- The hand knob that sets an air regulator's pressure. Pulled up 3 mm it turns the adjusting screw; pushed down it locks. It must stay in either place by itself.
- Datum: the top face of the fixed bonnet, upward positive.
- Bonnet neck: 22.4 diameter near the top, 22.8 at −18.9, where a panel thread begins. Round its 20.6 top stand 36 pointed teeth, 0.8 wide, from −2.4 to −0.1, out to 22.3 diameter.
- Screw: hexagon 8.5 across flats, from −0.3 to +7.1.
- Stop cap, fixed to the screw: underside at +7.1, top at +8.6, with a 21.9 rim hanging to +5.0, 16.4 inside. It carries a rubber ring of 1.5 cord, 22.5 outside, at +6.8.
- An M30 × 1.5 panel nut, 28.4 bore, must pass over the fitted knob.
- Torque up to 1 Nm, by greasy fingers. 50,000 a year.

The panel nut sets the diameter: 28 mm passes its 28.4 mm bore. Acetal slides well on the brass hexagon and moulds with the teeth in place, so no machining follows.

A 1.6 mm web sits on the bonnet's level. Below it the skirt hangs over the neck. The hub above carries a hexagon 8.7 mm across flats and 4.1 mm long, which stays on the screw in both positions. The hub ends 3 mm under the stop cap, and that gap is the pull.

Thirty-six teeth under the web match the bonnet's. Their points let the knob find its way down at any setting. In the well above, a bead 0.2 mm high lies midway between the rubber ring's two places. The ring is squeezed only while passing it, so it holds the knob up or down without constant drag.

Twelve flutes, about 0.7 mm deep, give grip. Fillets of 0.9 mm join the web to hub and skirt.

The model, in CadQuery:

```python
"""Knob. Its levels count from its lower edge; with the knob down, the bonnet's top face lies at 18.4."""

from math import cos, radians, tan
import cadquery as cq

HEIGHT, PORT_Z = 192, 125
DRAFT = 0.6
CORD = 1.5
TOP = 26.5
BONNET_TOP = 31.9
KNOB_D, KNOB_H, FLUTE_H, FLUTES = 28, 27, 20, 12
TEETH, TOOTH_W, TOOTH_POINT, SPLINE_H = 36, 0.8, 0.7, 2.4
LIFT = 3
CAP_T = 1.5
CAP_RIM = 3.6
CAP_GROOVE = 19.5
DETENT = 0.2
WEB_T, WEB_FILLET = 1.6, 0.9  # between the knob's hub and its skirt
DRIVE_AF = 8.5


def lean(height, angle=DRAFT):
    return height * tan(radians(angle))


def profile(points):
    """A closed outline; a third number rounds that corner."""
    sketch = cq.Sketch().polygon([p[:2] for p in points + points[:1]])
    for x, y, radius in (p for p in points if len(p) == 3):
        sketch = sketch.reset().vertices(cq.selectors.NearestToPointSelector((x, y, 0))).fillet(radius)
    return sketch.reset()


def locking_tooth(way):
    # Pointed, so that the knob finds its own way down at any setting
    half, tip = TOOTH_W / 2, SPLINE_H - 0.1
    outline = [(-half, 0), (half, 0), (half, way * (tip - TOOTH_POINT)), (0, way * tip), (-half, way * (tip - TOOTH_POINT))]
    return cq.Workplane("YZ").polyline(outline).close().extrude(0.65, both=True)


KNOB_Z = HEIGHT - KNOB_H
WEB = PORT_Z + TOP + BONNET_TOP - KNOB_Z

r, well, ring = KNOB_D / 2, CAP_GROOVE / 2 + CORD, KNOB_H - CAP_RIM / 2
web_top, hub_top = WEB + WEB_T, KNOB_H - CAP_T - LIFT

# Only the bead in the well squeezes the detent ring, between its two places
outline = profile([
    (11.8, 0), (r - lean(FLUTE_H), 0, 0.5), (r, FLUTE_H), (r - 0.1, KNOB_H, 2.5), (well, KNOB_H), (well, ring - 0.4), (well - DETENT, ring - LIFT / 2),
    (well, ring - LIFT + 0.4), (well, web_top, WEB_FILLET), (7.3, web_top, WEB_FILLET), (7.2, hub_top), (0, hub_top), (0, WEB), (11.6, WEB, WEB_FILLET),
])
knob = cq.Workplane("XZ").placeSketch(outline).revolve(360, (0, 0, 0), (0, 1, 0))

flute = (
    cq.Workplane("XY")
    .placeSketch(cq.Sketch().rect(3, 5.2).vertices().fillet(0.7).reset())
    .extrude(FLUTE_H, taper=DRAFT)
    .val()
)
flutes = (
    cq.Workplane("XY")
    .polarArray(r + 0.55, 15, 360, FLUTES)
    .eachpoint(lambda loc: flute.moved(loc), True)
)
knob = knob.cut(flutes)

# Drive socket and locking teeth
socket = cq.Workplane("XY").polygon(6, (DRIVE_AF + 0.2) / cos(radians(30))).extrude(KNOB_H)
tooth = locking_tooth(-1).val()
teeth = (
    cq.Workplane("XY", origin=(0, 0, WEB))
    .polarArray(11.2, 180 / TEETH, 360, TEETH)
    .eachpoint(lambda loc: tooth.moved(loc), True)
)
knob = knob.cut(socket).union(teeth)

result = knob
```
